Electric leads run inside the folding arm of a spraying drone. Where the arm folds, they pass a wall of aluminium, and this part keeps them from chafing on it.

- The wall is 16 mm thick, with a plain 37 mm bore on the arm's axis. One side of the wall is the joint's face, and nothing may stand out there when the joint is shut.
- The leads lie in one stiff round sleeve, 9.2 mm across, 8 mm below the axis. It needs free room to bend.
- Each time the arm folds down by 90 degrees, about 35 mm of the sleeve slides out past the bore's edge, and later back in.
- The part must stay in place without any help, in dust, rain and fertiliser mist.
- Need: 1,800 a year.

The sleeve slides over the bore's edge at every fold, so that edge needs a soft, tough lining and little else. A plain ring of EPDM does it, and EPDM bears weather and fertiliser.

The ring is 37.5 mm outside, 0.5 mm more than the bore. The squeeze alone doesn't hold it safely. Extruded hose of this size varies by about 0.8 mm either way, so some rings would lie loose in the bore, and even a true one grips with only about 4 N while the sleeve drags on it at every fold. So each ring is glued into the bore all round, with a weatherproof contact adhesive for EPDM and metal. This grabs at first touch, so the ring goes in folded inward, is set flush, and is then pressed out against the bore. Even the smallest, 36.7 mm, stretches by the 0.3 mm that it lacks. It then needs no lip or groove, and a worn one is peeled out. A 1.5 mm wall leaves an opening of about 34 mm, so the 9.2 mm sleeve has room to bend as the joint opens.

It is 12 mm long in a 16 mm wall. Set flush with the joint's face, it covers the edge that the sleeve bends over and doesn't stand out.

With one section all along, it is cut from extruded rubber hose and needs no mould.

The part in CadQuery (millimetres):

```python
"""Hinge liner. Keeps the loom off the metal where the joint opens."""

import cadquery as cq

LOOM_BORE = 37
HINGE_LINER = (LOOM_BORE + 0.5, 1.5, 12)  # diameter, wall and length; it is glued into the bore all round

d, wall, length = HINGE_LINER

result = cq.Workplane("XY").circle(d / 2).circle(d / 2 - wall).extrude(length)
```
